Thin motor leads loop round the robot's wrist axis and wind up and down as it turns. Where the loop ends on the forearm they need a firm hold, and a second one a little further on.

Each holder sits on a flat aluminium face with two M3 threads, 9 mm apart. The leads are a sleeved bundle 5 mm across. They should be tied about 14 mm above that face, in line with the threads and 18 to 19 mm beyond the nearer one. A cover closes the space 18 mm above the face. The pull is small, say 5 N, but it comes with every wrist movement. The place is dry. At two a robot we need 3,000 a year.

The leads must lie high, yet there are only 18 mm under the cover. A strip bent into a step does it: a 24 mm foot on the face, a rise to 11.5 mm, and a 14 mm toe on which the leads lie. With the 5 mm bundle on top, that reaches 16.5 mm and leaves 1.5 mm for the tie.

The strip is 8 mm wide and 1.5 thick. Its weakest place is the nearer screw hole, where 5 N gives 5 × 18.5 / (4.6 × 1.5² / 6) = 54 MPa, well below what DC01 bears, so it won't tire soon.

Notches 1.5 mm deep in both edges of the toe hold the tie in place. Laser cutting and two bends make the part without special tools. It is tumbled, because the moving leads touch its edges, and zinc plated.

CAD program (build123d, mm):

```python
"""J6 cable clamp."""

import math
from typing import NamedTuple
from build123d import *

FRONT = Vector(1, 0, 0)
UP = Vector(0, 0, 1)
DOWN = -UP
LEAD_IN = 0.5  # chamfer on bores and shaft ends
SEAL_LEAD = 0.7
LEAD_ANGLE = 30
LEAD_SLOPE = math.tan(math.radians(LEAD_ANGLE))
PITCH = {3: 0.5, 4: 0.7, 5: 0.8, 6: 1, 8: 1.25, 10: 1.5, 12: 1.75, 16: 2}
CLEAR = {3: 3.4, 4: 4.5, 5: 5.5, 6: 6.6, 8: 9, 10: 11, 12: 13.5, 16: 18}


class Holes(NamedTuple):
    """Holes whose mouths lie at spots, on a face that looks along out."""
    name: str
    out: Vector
    spots: list
    d: float
    depth: float
    kind: str = "drilled"  # or tapped, reamed, countersunk, plunged
    through: bool = False
    seat: tuple = ()  # counterbore or spot face above the mouth: diameter, height
    passage: float = 0  # a tapped hole's drill goes on to this depth

    @property
    def drill_d(self):
        return round(self.d - PITCH[self.d] + 0.01, 1) if self.kind == "tapped" else self.d - 0.2 * (self.kind == "reamed")

    @property
    def drill_depth(self):
        spare = 2 * PITCH[self.d] if self.kind == "tapped" else 1.5 * (self.kind == "reamed")
        return self.passage or self.depth + spare * (not self.through)


class Bore(NamedTuple):
    """A stepped bore: (diameter, depth from the face) for each step. The fits get a chamfer, the steps among leads a seal's lead-in."""
    name: str
    out: Vector
    at: tuple
    steps: list
    fits: tuple = (0,)
    leads: tuple = ()

    def lead_in(self, k):
        """A step's chamfer: its width a side, and its angle to the axis."""
        if k in self.leads:
            return SEAL_LEAD, LEAD_ANGLE
        return LEAD_IN * (k in self.fits and (k == 0 or self.steps[k - 1][0] - self.steps[k][0] > 10)), 45


class Mouth(NamedTuple):
    """A seal's lead-in at the far end of a bore that is cut from the other side."""
    name: str
    out: Vector
    at: tuple
    d: float


class Flat(NamedTuple):
    """A milled seat: the box between two corners is cut away, with upright edges of radius r."""
    name: str
    out: Vector
    low: tuple
    high: tuple
    r: float = 11


def facing(at, out, toward=None):
    """The plane at a point whose z is out and whose x is toward."""
    return Plane(at, x_dir=toward or (UP if abs(out.X) > 0.9 else FRONT), z_dir=out)


CLIP_HOLES = (10, 19)


class Angle(NamedTuple):
    """A bent strip: its foot lies along -x on z = 0, its leg rises (or drops) at x = 0, and a toe for the cable tie runs on along +x."""
    t: float
    width: float
    foot: float
    leg: float
    holes: tuple
    screw: int
    toe: float = 0


TIE_BACK, TIE_W, TIE_NOTCH = 5.5, 5, 1.5  # a notch in each edge keeps the tie on its strip: from the tip, wide, deep
CABLE_CLAMP = Angle(1.5, 8, 24, 12.5, CLIP_HOLES, 3, 14)
J6_CLAMP = CABLE_CLAMP._replace(leg=11.5)  # low enough for the sleeved leads under the motor cover


def corner_arcs(corners):
    """For each corner (a, b, radius) of an outline: where its rounding starts, its middle and its end."""
    points, arcs = [Vector(c[0], c[1]) for c in corners], []
    for k, (p, corner) in enumerate(zip(points, corners)):
        r = corner[2] if len(corner) > 2 else 0
        u, v = (points[k - 1] - p).normalized(), (points[(k + 1) % len(points)] - p).normalized()
        half = math.acos(u.dot(v)) / 2
        arcs.append((p + u * (r / math.tan(half)), p + (u + v).normalized() * (r / math.sin(half) - r), p + v * (r / math.tan(half))))
    return arcs


def outline(corners):
    """A sketch through corners (a, b) or (a, b, radius)."""
    clockwise = sum(p[0] * q[1] - q[0] * p[1] for p, q in zip(corners, [*corners[1:], corners[0]])) < 0
    arcs = corner_arcs(corners[::-1] if clockwise else corners)
    with BuildSketch() as sketch:
        with BuildLine():
            for (start, middle, end), following in zip(arcs, arcs[1:] + arcs[:1]):
                if (end - start).length > 1e-6:
                    ThreePointArc(start, middle, end)
                if (following[0] - end).length > 1e-6:
                    Line(end, following[0])
        make_face()
    return sketch.sketch


def oblong(a0, a1, b0, b1, r=0):
    return [(a0, b0, r), (a1, b0, r), (a1, b1, r), (a0, b1, r)]


def sink_d(hole_d):
    """The countersink for an ISO 10642 head in a clearance hole."""
    return round(2.24 * next(m for m, d in CLEAR.items() if d == hole_d), 1)


def section_of(feature):
    """Half the section (radius, z) of a hole or bore, with its mouth at z = 0."""
    if isinstance(feature, Bore):
        points, z = [], 0
        for k, (d, depth) in enumerate(feature.steps):
            lead, angle = feature.lead_in(k)
            points += [(d / 2 + lead, z), (d / 2, z - lead / math.tan(math.radians(angle)))] if lead else [(d / 2, z)]
            z = -depth
            points.append((d / 2, z))
    elif isinstance(feature, Mouth):
        points = [(feature.d / 2 + SEAL_LEAD, 0), (feature.d / 2 - SEAL_LEAD, -2 * SEAL_LEAD / LEAD_SLOPE)]
    else:
        r = feature.d / 2
        points = [(feature.seat[0] / 2, feature.seat[1]), (feature.seat[0] / 2, 0)] if feature.seat else []
        points += [(sink_d(feature.d) / 2, 0), (r, r - sink_d(feature.d) / 2)] if feature.kind == "countersunk" else [(r, 0)]
        points.append((r, -feature.depth))
        if feature.drill_depth > feature.depth:
            points += [(feature.drill_d / 2, -feature.depth), (feature.drill_d / 2, -feature.drill_depth)]
    return [(0, points[0][1]), *points, (0, points[-1][1])]


def machine(*features):
    """Cuts seats, bores and holes into the piece that is being built."""
    for feature in features:
        if isinstance(feature, Flat):
            plane = facing((Vector(feature.low) + Vector(feature.high)) / 2, feature.out)
            a, b, h = (abs(v) for v in plane.to_local_coords(Vector(feature.high)))
            extrude(plane * outline(oblong(-a, a, -b, b, feature.r)), h, both=True, mode=Mode.SUBTRACT)
            continue
        with BuildPart() as cutter:
            revolve(Plane.XZ * outline(section_of(feature)), Axis.Z)
        with Locations(*[facing(p, feature.out) for p in (feature.spots if isinstance(feature, Holes) else [feature.at])]):
            add(cutter.part, mode=Mode.SUBTRACT)


size = J6_CLAMP

t, h = size.t, size.leg
inner = h - math.copysign(t, h)
tip = [(0, inner, t), (size.toe, inner), (size.toe, h), (-t, h, 2 * t)] if size.toe else [(0, h), (-t, h)]
if h > 0:
    section = [(-size.foot, 0), (0, 0, 2 * t), *tip, (-t, t, t), (-size.foot, t)]
else:
    section = [(-size.foot, 0), (-t, 0, t), *tip[::-1], (0, t, 2 * t), (-size.foot, t)]
with BuildPart() as strip:
    extrude(Plane.XZ * outline(section), size.width / 2, both=True)
    machine(Holes("screws", DOWN, [(-x, 0, 0) for x in size.holes], CLEAR[size.screw], t))
    x, z, long, high = (size.toe - TIE_BACK, h, TIE_W, 3 * t) if size.toe else (0, h - TIE_BACK, 3 * t, TIE_W)
    with Locations(*[(x, side * size.width / 2, z) for side in (-1, 1)]):
        Box(long, 2 * TIE_NOTCH, high, mode=Mode.SUBTRACT)

result = strip.part
```
